Upper body of a guide robot, rear half of the skin. Datum: floor under the drive axle, y to the back.

- It meets the front half at y 80 with a gap of 0.6 mm. Half widths there: 313 mm at z 540, 303 at z 610, 264 at z 780, 214 at z 909.
- Behind that seam it reaches 304 mm at z 610 and 264 mm at z 780.
- Lower edge: plane z = 540 - 0.28 (y - 80). Upper edge, under the head: z = 909 + 0.15 (y - 80).
- Two M4 screws hold it at the lower edge, at about (±244, 324, 482).
- Near its top a collar is bonded inside it, at z 853 to 863, which three M5 screws hold to the plate under the head. Two bonded strips, 36 mm wide, join it to the front half behind the seam, from z 562 to 898.
- Four hand grips lie on it, each with two M3-size screws from inside: 42 mm apart, upright, at (±279, 216, 640), and 18 mm apart at (±299, 213, 526).
- Staff push the robot up a 5 % ramp by these grips, with 55 N in all and the drag of its drives.
- 12 a year.

For twelve skins a year, more than 600 mm wide, I choose vacuum forming in ABS. One open tool is enough, and 3 mm of wall on a surface curved both ways is stiff for its weight.

The tool pulls straight back from the seam, which is the widest line. A plain oval would stand parallel to the pull just there and stick. I draw the flanks in by 2.5 % of their depth near the seam, about 1.4° of draft, and the edge still meets the front half.

Lower and upper edge are slanting planes and the seam is an upright one, at y 80.3, so the formed blank is trimmed by a router along three flat cuts.

Then come ten holes: eight of 3.4 mm for the grips and two of 4.5 mm at the lower edge. They are drilled square to the skin in a jig, since the surface slopes at every one. The skin has no bosses of its own; the grips take their screws themselves.

CAD program (CadQuery, mm):

```python
"""Torso back."""

import math
import cadquery as cq

WALL = 3
SEAM = 0.6  # gap between neighbouring shells
TORSO_Y = 80  # seam between the torso's halves, on its widest line
TORSO_ROWS = [(440, 325, 431, 326), (610, 303, 367, 304), (780, 264, 284, 264), (950, 193, 178, 208)]  # z, half width, length ahead, length behind
TORSO_FULL = (1.8, 2.6)  # fullness ahead and behind
TORSO_DRAFT = 0.025  # of the back half at its seam
HEM_Z, HEM_BACK_RISE = 540, -0.28  # the torso's lower edge at its seam
HEM_SCREW = (135, 482)
NECK_Z, NECK_RISE = 909, 0.15  # the seam under the head, at the torso's seam
TORSO_GRID = (400, 1000, 10, 10)
GRIP_END = 13
GRIP_SEATS = {"Upper grip": (116, 640, 68), "Lower grip": (114, 526, 44)}  # angle from the nose, height, length
CLEAR = {3: 3.4, 4: 4.5, 5: 5.5, 6: 6.6, 8: 9}


def row_at(rows, z):
    """The row at height z, on the smooth curve through all rows."""
    weights = [math.prod((z - b[0]) / (a[0] - b[0]) for b in rows if b is not a) for a in rows]
    return [sum(w * row[k] for w, row in zip(weights, rows)) for k in range(1, len(rows[0]))]


def oval(angle, half, length, full=2):
    """Radius of an oval at an angle from the nose; fullness 2 is an ellipse."""
    a = math.radians(angle)
    return (abs(math.sin(a) / half) ** full + abs(math.cos(a) / length) ** full) ** (-1 / full)


def polar(angle, r, z, y=0):
    a = math.radians(angle)
    return cq.Vector(r * math.sin(a), y - r * math.cos(a), z)


def steps(first, last, count):
    return [first + (last - first) * k / count for k in range(count + 1)]


def torso(angle, z):
    half, ahead, behind = row_at(TORSO_ROWS, z)
    back = abs(angle) > 90
    draft = back * TORSO_DRAFT * math.cos(math.radians(angle)) * math.sin(math.radians(angle)) ** 2
    return polar(angle, oval(angle, half, behind if back else ahead, TORSO_FULL[back]) * (1 + draft), z, TORSO_Y)


def normal(skin, angle, z):
    return (skin(angle + 0.5, z) - skin(angle - 0.5, z)).cross(skin(angle, z + 1) - skin(angle, z - 1)).normalized()


def under(skin, angle, z, depth):
    """The point at height z that lies so deep under the skin."""
    level = z
    for _ in range(3 if depth else 0):
        level = z + depth * normal(skin, angle, level).z
    point = skin(angle, level) - normal(skin, angle, level) * depth if depth else skin(angle, z)
    return cq.Vector(point.x, point.y, z)


def curve(points):
    return cq.Edge.makeSpline(points, parameters=list(range(len(points))))


def half_ring(skin, z, depth, count):
    """Level section of the back half of a skin, from one side round to the other."""
    points = [under(skin, 180 - a, z, depth) for a in steps(0, 90, count)]
    points[-1] = cq.Vector(points[-1].x, skin(90, z).y, z)
    return [cq.Vector(-p.x, p.y, z) for p in points[:0:-1]] + points


def half_wall(skin, wall, low, high, levels, count):
    sections = []
    for z in steps(low, high, levels):
        outer, inner = (half_ring(skin, z, depth, count) for depth in (0, wall))
        sections.append(
            cq.Wire.assembleEdges(
                [
                    curve(outer),
                    cq.Edge.makeLine(outer[-1], inner[-1]),
                    curve(inner[::-1]),
                    cq.Edge.makeLine(inner[0], outer[0]),
                ]
            )
        )
    return cq.Solid.makeLoft(sections)


def torso_shell():
    # side view between the seam, the hem and the neck
    front, rear = SEAM / 2, 420
    side = (
        cq.Workplane("YZ")
        .polyline(
            [
                (TORSO_Y + front, HEM_Z + HEM_BACK_RISE * front),
                (TORSO_Y + rear, HEM_Z + HEM_BACK_RISE * rear),
                (TORSO_Y + rear, NECK_Z + NECK_RISE * rear),
                (TORSO_Y + front, NECK_Z + NECK_RISE * front),
            ]
        )
        .close()
        .extrude(400, both=True)
    )
    return cq.Workplane(obj=half_wall(torso, WALL, *TORSO_GRID)).intersect(side)


def skin_plane(skin, angle, z):
    """A plane on the skin, its y up along the skin."""
    out = normal(skin, angle, z)
    return cq.Plane(origin=skin(angle, z), xDir=cq.Vector(0, 0, 1).cross(out), normal=out)


def drill(body, plane, points, diameter):
    """Holes through the wall, and the same on the other side of the robot."""
    pins = cq.Workplane(plane).pushPoints(points).circle(diameter / 2).extrude(2 * WALL, both=True)
    return body.cut(pins).cut(pins.mirror("YZ"))


shell = torso_shell()
for angle, z, long in GRIP_SEATS.values():
    reach = long / 2 - GRIP_END
    shell = drill(shell, skin_plane(torso, angle, z), [(0, reach), (0, -reach)], CLEAR[3])
shell = drill(shell, skin_plane(torso, *HEM_SCREW), [(0, 0)], CLEAR[4])

result = shell
```
